- Encloses the worm drive that tilts an instrument bar.
- Datum: the bar's axis at the mounting face; inboard is positive.
- Bracket on that face: two M5 screws, 34 mm apart, 22.5 below the axis.
- Shaft: 10 mm journal in a 10 x 12 x 6 bush near the face. It is 16 mm across in the cover's seal, so the sea pushes it outboard with 1005 N, onto a 4 x 9.5 x 1 thrust washer on the floor of the bush's pocket. Worm wheel 39.6 mm across, centred at 19.
- Potentiometer, 26 across, round the shaft; its three thin leads go to the motor side.
- Cover seats at 38: 46 mm sealed spigot, four M3 screws on a 54 mm circle.
- Worm 25 below the axis, at 19, running fore and aft. Front bush 6 x 8 x 6, from 12 to 18 ahead; motor adapter 28.8 across bears 24 aft, its 2 mm dowel and its hole for the leads each 12 from the worm's axis at 45°, the dowel down and inboard, the hole up and outboard; motor can (M30x1, seal land 33 x 5) stops 42 aft.
- A lamp's edge swings to 26 ahead, 24 below the axis.
- 5 N m, 6 at peak. Dry inside, sea at 50 bar outside.
- 6 a year.

Two crossing bores have to hold the worm at its 25 mm centre distance and keep out 50 bar. I mill both in one block of 6061-T6; a split case would add a joint to seal and align. It is anodised for the sea.

The wheel's chamber is 46 mm across, so its bore also takes the cover's spigot. Its floor is 8 mm thick: 0.75 × 5 × (23/8)² = 31 MPa. Under the journal bush 2 mm are left over a 12 mm pocket, which gives 34 MPa from the sea outside. The shaft's thrust washer loads this floor the other way, and harder: 1.5 × 1005 / (π × 2²) × (1 − 13.3/36) = 76 MPa, where 13.3 is the mean square of the washer's radii and 36 the square of the pocket's. Even without the sea's relief that is under a third of the 240 MPa at which 6061-T6 yields.

The worm's bore opens into the chamber. At its aft end come the adapter's seat, the M30x1 thread and the 33 mm seal bore, and a 3 mm hole leads the potentiometer's wires across. A small hole in the adapter's seat takes a dowel against the motor's torque.

The front wall slopes back toward the bottom and clears the lamp by about 2 mm. A straight front at the housing's full 31 mm radius would strike it.

The model, in OpenSCAD:

```openscad
/* Tilt housing. The origin is the brief's datum; z (UP) runs inboard, x aft, and y upward in the vehicle. */

$fn = 180;
eps = 0.01;

SIDES = [-1, 1];
COARSE = [[2, 0.4], [2.5, 0.45], [3, 0.5], [4, 0.7], [5, 0.8], [6, 1], [8, 1.25], [10, 1.5]];  // ISO 261 pitches
CLEAR = [[2, 2.2], [2.5, 2.7], [3, 3.4], [4, 4.5], [5, 5.5], [6, 6.6], [8, 9], [10, 11]];  // clearance holes
LEAD_IN = 0.5;
POD_SEAL_D = 46;
BRACKET_DROP = 22.5;
BRACKET_SCREW = 17;
// its front slopes back, clear of the lamp at the lower stop
GEARBOX_R = 31;
GEARBOX_FORE = 16;
GEARBOX_AFT = 42;
GEARBOX_DROP = 45;
GEARBOX_T = 38;
GEARBOX_CORNER = 2;
CHAMBER_FLOOR = 8;
JOURNAL_SEAT_D = 12;
JOURNAL_FLOOR = 2;
WORM_DROP = 25;
WORM_Z = 19;
WORM_BORE = 13;
WORM_BORE_END = -12;
WORM_BUSH = [6, 8, 6];
DOWEL_D = 2;
DOWEL_R = 12;
CAN_THREAD = 30;
CAN_PITCH = 1;
CAN_STUD = 9;
CAN_SEAL_D = 33;
CAN_SEAL_L = 5;
CAN_LEAD_IN = 0.8;
CAN_ROOM_L = 18;
POT_WAY = 8.5;
POT_WAY_D = 3;
GEARBOX_SCREW_R = 27;

CAN_FLOOR = GEARBOX_AFT - CAN_ROOM_L;
CAN_THREAD_END = GEARBOX_AFT - CAN_SEAL_L - (CAN_STUD + 2);

// A drilled hole down from the origin, with its drill's point; depth is at full diameter.
module drilled(d, depth) {
    rotate_extrude()
        polygon([[0, eps], [d / 2, eps], [d / 2, -depth], [0, -depth - 0.3 * d]]);
}

module tapped(d, thread, depth) {
    drilled(d - lookup(d, COARSE), depth);
    translate([0, 0, -thread])
        cylinder(d = d, h = thread + eps);
}

module gearbox_plan() {
    c = GEARBOX_CORNER;
    hull() {
        circle(GEARBOX_R);
        for (p = [[c - GEARBOX_FORE, c - GEARBOX_DROP],
                  [GEARBOX_AFT - c, c - GEARBOX_DROP],
                  [GEARBOX_AFT - c, 0]])
            translate(p) circle(c);
    }
}

module chamber() {
    rotate_extrude()
        polygon([
            [0, JOURNAL_FLOOR],
            [JOURNAL_SEAT_D / 2, JOURNAL_FLOOR],
            [JOURNAL_SEAT_D / 2, CHAMBER_FLOOR],
            [POD_SEAL_D / 2, CHAMBER_FLOOR],
            [POD_SEAL_D / 2, GEARBOX_T - LEAD_IN],
            [POD_SEAL_D / 2 + LEAD_IN, GEARBOX_T],
            [POD_SEAL_D / 2 + LEAD_IN, GEARBOX_T + eps],
            [0, GEARBOX_T + eps]
        ]);
}

// The worm's bush seat and bore, then the motor can's thread and seal.
module worm_room() {
    bush_end = WORM_BORE_END - WORM_BUSH[2] - 1;
    core = CAN_THREAD - CAN_PITCH;
    translate([0, -WORM_DROP, WORM_Z])
        rotate([0, 90, 0])
            rotate_extrude()
                polygon([
                    [0, bush_end],
                    [WORM_BUSH[1] / 2, bush_end],
                    [WORM_BUSH[1] / 2, WORM_BORE_END],
                    [WORM_BORE / 2, WORM_BORE_END],
                    [WORM_BORE / 2, CAN_FLOOR],
                    [core / 2, CAN_FLOOR],
                    [core / 2, CAN_THREAD_END],
                    [CAN_THREAD / 2, CAN_THREAD_END],
                    [CAN_THREAD / 2, GEARBOX_AFT - CAN_SEAL_L],
                    [CAN_SEAL_D / 2, GEARBOX_AFT - CAN_SEAL_L],
                    [CAN_SEAL_D / 2, GEARBOX_AFT - CAN_LEAD_IN],
                    [CAN_SEAL_D / 2 + CAN_LEAD_IN, GEARBOX_AFT],
                    [CAN_SEAL_D / 2 + CAN_LEAD_IN, GEARBOX_AFT + eps],
                    [0, GEARBOX_AFT + eps]
                ]);
}

difference() {
    linear_extrude(GEARBOX_T) gearbox_plan();
    chamber();
    worm_room();

    // bracket taps
    for (s = SIDES)
        translate([s * BRACKET_SCREW, -BRACKET_DROP, 0])
            rotate([180, 0, 0])
                tapped(5, 7, 9);

    // gearbox taps
    for (a = [45 : 90 : 315])
        translate([GEARBOX_SCREW_R * cos(a), GEARBOX_SCREW_R * sin(a), GEARBOX_T])
            tapped(3, 6, 6 + 3 * lookup(3, COARSE));

    // pot way
    translate([CAN_FLOOR, POT_WAY - WORM_DROP, WORM_Z - POT_WAY])
        rotate([0, 90, 0])
            drilled(POT_WAY_D, 11);

    // dowel hole
    translate([CAN_FLOOR, -WORM_DROP - DOWEL_R * cos(45), WORM_Z + DOWEL_R * sin(45)])
        rotate([0, 90, 0])
            drilled(lookup(DOWEL_D, CLEAR), 3);
}
```
